- Carries one steered wheel unit of a wheeled service robot on three posts above the base. There are four corners; two are mirror images of the others.
- Datum: steering axis, x outward along the robot, y outward to the side.
- Posts: 20 mm across, tapped M8, at (-102, 18), (-90, -68) and (20, -96). They end 160 mm above the floor.
- Steering case: 72 mm across, stands on top, four M4 on a 62 mm circle, on the x and y axes, screwed from below. Its 46 mm output turns down through the plate.
- Two deck spacers stand on top at (-45, 29) and (55, -28), M5 from below. At the rear corners a cross-beam also lies on top, at the third post.
- Load: 1,300 N upward on the axis, and 460 N level at the floor.
- Indoors, dry. 1,200 a year.

The steering axis lies outside the triangle of posts, about 56 mm beyond the line through the first and third, so the plate works as a short cantilever. The wheel load brings 1,300 × 0.056 = 73 N m, and the floor force, 165 mm below, another 76. Across some 180 mm of net width, 10 mm of plate sees 149,000 / 3,000 = 50 MPa. Mild steel S235 is ample, and its stiffness keeps the wheel upright.

A flat plate needs only laser cutting and holes drilled in a jig. With no countersinks and no threads it can be turned over, so one part serves both hands of corner. The centre hole is 50 mm, which leaves 2 mm round the turning output. Holes are 9 mm for the posts, 4.5 for the case and 5.5 for the spacers. The outline follows the hole pattern with rounded corners. Zinc keeps off rust.

The part in FreeCAD (millimetres):

```python
"""Corner plate.

The origin is the middle of the robot's base, at half the plate's thickness. The steering axis, the brief's datum, stands at x 230, y 218.
"""

import math
import FreeCAD as App
import Part
from FreeCAD import Vector

WHEEL_X = 230
WHEEL_Y = 218


def polar(radius, degrees):
    return radius * math.cos(math.radians(degrees)), radius * math.sin(math.radians(degrees))


def bolt_circle(d, count, first=None):
    return [polar(d / 2, (180 / count if first is None else first) + 360 * k / count) for k in range(count)]


def shifted(spots, du, dv):
    return [(u + du, v + dv) for u, v in spots]


CLEAR = {2: 2.4, 2.5: 2.9, 3: 3.4, 4: 4.5, 5: 5.5, 6: 6.6, 8: 9, 10: 11}
CORNER_Z = (160, 170)
CORNER_PLATE = [(116, 248, 8), (116, 190, 8), (126, 138, 8), (252, 108, 8), (272, 118, 8), (298, 192, 8), (260, 248, 20), (232, 260, 20)]
POSTS = [(128, 236), (140, 150), (250, 122)]
DECK_SPACERS = {"front": [(185, 247, 150), (285, 190, 130)], "rear": [(185, 247, 160), (285, 190, 160)]}  # x, y, length
STEER_OUTPUT = 46
STEER_CASE_SCREWS = bolt_circle(62, 4, 0)


def outline(*corners):
    """A polygon of (u, v, corner radius)."""
    points = [Vector(u, v, 0) for u, v, _ in corners]
    arcs = []
    for i, corner in enumerate(points):
        radius = corners[i][2]
        back = (points[i - 1] - corner).normalize()
        ahead = (points[(i + 1) % len(points)] - corner).normalize()
        half = back.getAngle(ahead) / 2
        reach = radius / math.tan(half)
        middle = corner + (back + ahead).normalize() * (radius / math.sin(half) - radius)
        arcs.append((corner + back * reach, middle, corner + ahead * reach))
    edges = []
    for i, arc in enumerate(arcs):
        edges.append(Part.LineSegment(arcs[i - 1][2], arc[0]).toShape())
        edges.append(Part.Arc(*arc).toShape())
    return Part.Face(Part.Wire(edges))


def holes(spots, d, start, end):
    return [Part.makeCylinder(d / 2, end - start, Vector(u, v, start)) for u, v in spots]


def make_corner_plate():
    thick = CORNER_Z[1] - CORNER_Z[0]
    plate = outline(*CORNER_PLATE).extrude(Vector(0, 0, thick))
    plate.translate(Vector(0, 0, -thick / 2))
    cutters = holes([(WHEEL_X, WHEEL_Y)], STEER_OUTPUT + 4, -thick, thick)
    cutters += holes(shifted(STEER_CASE_SCREWS, WHEEL_X, WHEEL_Y), CLEAR[4], -thick, thick)
    cutters += holes(POSTS, CLEAR[8], -thick, thick)
    cutters += holes([spacer[:2] for spacer in DECK_SPACERS["front"]], CLEAR[5], -thick, thick)
    return plate.cut(cutters)


result = make_corner_plate()
Part.show(result)
```
